We need a cover for the tilt-gear chamber of a milling machine's rotary table.

- Housing: cast iron, with a vertical outer face. A round recess, 142 mm across and 3 mm deep, surrounds a 100 mm chamber on the same axis.
- The cover may not stand out of the recess, because spanners work on two nuts just outside it.
- Inside, the heads of the wheel's screws end 4 mm short of the recess floor.
- The worm runs beside the chamber, in an upright 34 mm bore that opens into it. The bore's axis is 59 mm from the chamber's, and its wall comes within 5 mm of the recess floor.
- It keeps 0.13 litre of fluid grease in, without pressure, and coolant and chips out. The joint gets liquid sealant.
- It comes off to reach the wheel's screws, so hand tools must remove it.
- It carries no load beyond knocks.
- 300 a year, one for each table.

The cover closes an unpressurised grease chamber and may not stand out of its recess, so a flat disc is enough. It is laser cut from 2.5 mm mild steel, then tumbled and painted against coolant. Sheet of 3 mm, the depth of the recess, would leave no depth for the coatings: with 0.05 mm of paint on each face and as much sealant beneath, the cover would stand out by some 0.15 mm, before the sheet's own tolerance. At 2.5 mm it lies some 0.35 mm below the housing's face.

At 141.2 mm across it has 0.4 mm of room all round. That lets it drop in after painting, and sealant fills the gap.

Four M3 countersunk screws sit on a 130 mm circle. This puts them 15 mm outside the chamber's edge, so the sealant has an unbroken band inside them. One screw, nearly level with the chamber's axis, sits over the worm's bore with only 5.6 mm of iron beneath it, and its tapped hole breaks through. Its thread must get sealant too, and the screws may be no longer than 8 mm, or this one meets the worm. Through the sheet, paint and sealant, an 8 mm screw ends 5.4 mm below the recess floor, just short of the bore. The countersinks are 6.8 mm across and 1.7 mm deep, which leaves 0.8 mm of plate under the cone and keeps the heads level with the face.

The plate needs no ribs or bent edge: the 21 mm wide seat supports it all round.

A plain disc couldn't be taken off with hand tools once the sealant has set: it lies within the recess, its rim gap is full, and nothing gives a hold. So two M4 holes are tapped through, opposite each other on the 130 mm circle and midway between screws. Two M4 screws then jack it off the seat. The sealant beneath closes both holes against coolant, and gives way to the screws.

CAD program (CadQuery, mm):

```python
"""Housing cover."""

import cadquery as cq

COVER_D = 142
COVER_T = 2.5  # the recess is 3 deep, which leaves room for paint and sealant
COVER_GAP = 0.4

COVER_SCREWS = dict(radius=65, startAngle=5, angle=360, count=4)
JACK_HOLES = dict(radius=65, startAngle=50, angle=360, count=2)  # midway between screws
JACK_CORE_D = 3.3  # tapped M4

cover = (
    cq.Workplane("XY")
    .circle(COVER_D / 2 - COVER_GAP)
    .extrude(COVER_T)
    .faces(">Z")
    .workplane(origin=(0, 0, COVER_T))
    .polarArray(**COVER_SCREWS)
    .cskHole(3.4, 6.8, 90)
    .faces(">Z")
    .workplane(origin=(0, 0, COVER_T))
    .polarArray(**JACK_HOLES)
    .hole(JACK_CORE_D)
)

result = cover
```
